A robot vacuum's floating roller housing hangs on pins that drop into open-topped chassis saddles; this piece closes the saddles on one side, and the same piece should serve both sides (400,000 a year). Taking the pivot pin's axis as datum (y rearward, x outboard from the robot's middle), the 6.2 mm pivot pin and a 4.4 mm stop pin 13 mm behind it lie in a post from x = 62 to 65, whose top at z = 3.2 is also the stop pin's upper limit. Two screw bosses for 2.9 mm screws end at that height at x = 71, y = 0.5 and 12.5; the housing's arm moves up and down inboard of x = 61.6, and a threshold can drive the stop pin upward with 35 N.

All that is needed is a flat lid that spans both saddles, so the keeper is a plate of 20 × 12.9 × 3 mm. Acetal suits it, because the pins touch and rub on its underside.

The plate begins at x = 62.1, which covers the post and leaves 0.5 mm to the moving arm. Its flat face closes the pivot with 0.1 mm of play and stops the other pin without any added step.

The stop pin pushes 7.5 mm inboard of the screws. If the half of the plate next to it carries the 35 N alone, 6.7 mm of width remains beside the screw hole, and the stress is 35 × 7.5 / (6.7 × 3² / 6) = 26 MPa. Acetal takes that.

The holes lie symmetrically about the plate's middle, so a half turn makes it fit the other side and one mould is enough.

The part in CadQuery (millimetres):

```python
"""Pivot keeper, as it lies on the side where x is positive.

The origin is on its underside, midway between the screws: x = 71, y = 6.5, z = 3.2 in the brief's measures.
KEEPER_YS counts from the robot's middle, where the pivot pin's axis lies at y = -62.
"""

import cadquery as cq

PLATE = 3
CLEAR_D = 3.2
FLOAT_X = 60
KEEPER_X, KEEPER_YS = 71, (-61.5, -49.5)

pitch = (KEEPER_YS[1] - KEEPER_YS[0]) / 2
x0, x1 = FLOAT_X + 2.1 - KEEPER_X, 4

outline = cq.Sketch().rect(x1 - x0, 2 * (pitch + 4)).vertices().fillet(1.5).reset()
keeper = (
    cq.Workplane("XY", origin=((x0 + x1) / 2, 0, PLATE))
    .placeSketch(outline)
    .extrude(-PLATE, taper=1)
)

holes = (
    cq.Workplane("XY")
    .pushPoints([(0, pitch), (0, -pitch)])
    .circle((CLEAR_D + 0.1) / 2)
    .extrude(PLATE, taper=1)
)

result = keeper.cut(holes)
```
